- Closes the free end of the pump header, the pipe through which a high-temperature vacuum oven is pumped out.
- The header is a stainless steel 304L tube, 127 outside with a 3 mm wall, cut square. The cap joins this end face all round, on the same axis, and the joint is permanent.
- Vacuum inside and room air outside: 0.101 MPa inward. During gas work the inside may reach 10 kPa above the room.
- The oven must get below 5 × 10⁻⁵ mbar, so neither the cap nor its joint may leak or hold pockets of gas.
- The header hangs on a water-cooled wall and stays below about 60 °C.
- 25 a year. Tooling is limited to jigs and simple patterns or dies.

The cap has to shut a 127 tube against vacuum with a joint that traps no gas. I spin it from a round blank of 304L, which welds to the header without a change of metal. One plain former is enough for 25 a year.

It is a shallow cup, 127 outside and 30 high. Its wall is 3, like the tube's, so the two edges meet in a butt weld that can be fused right through. A disc laid on the tube's end would leave a crevice at the joint.

The outside corner has a radius of 25, which leaves 5 of straight skirt between the bend and the weld. The end is flat. Even if I count the whole bore as a flat plate with a simply supported edge, the stress is 1.24 × 0.101 × 60.5² / 3² = 51 MPa, against a yield of about 170. A deeper dome isn't needed.

The model, in FreeCAD:

```python
"""Header cap."""

import FreeCAD as App
import Part
from FreeCAD import Vector

HEADER_D = 127
HEADER_WALL = 3
CAP_H = 30
CAP_R = 25


def rounded_cylinder(radius, height, corner):
    """A cylinder standing on the XY plane, with its top edge rounded."""
    body = Part.makeCylinder(radius, height)
    top = [e for e in body.Edges if e.CenterOfMass.z > height - 0.01]
    return body.makeFillet(corner, top)


outside = rounded_cylinder(HEADER_D / 2, CAP_H, CAP_R)
inside = rounded_cylinder(HEADER_D / 2 - HEADER_WALL, CAP_H - HEADER_WALL, CAP_R - HEADER_WALL)

result = outside.cut(inside)
Part.show(result)
```
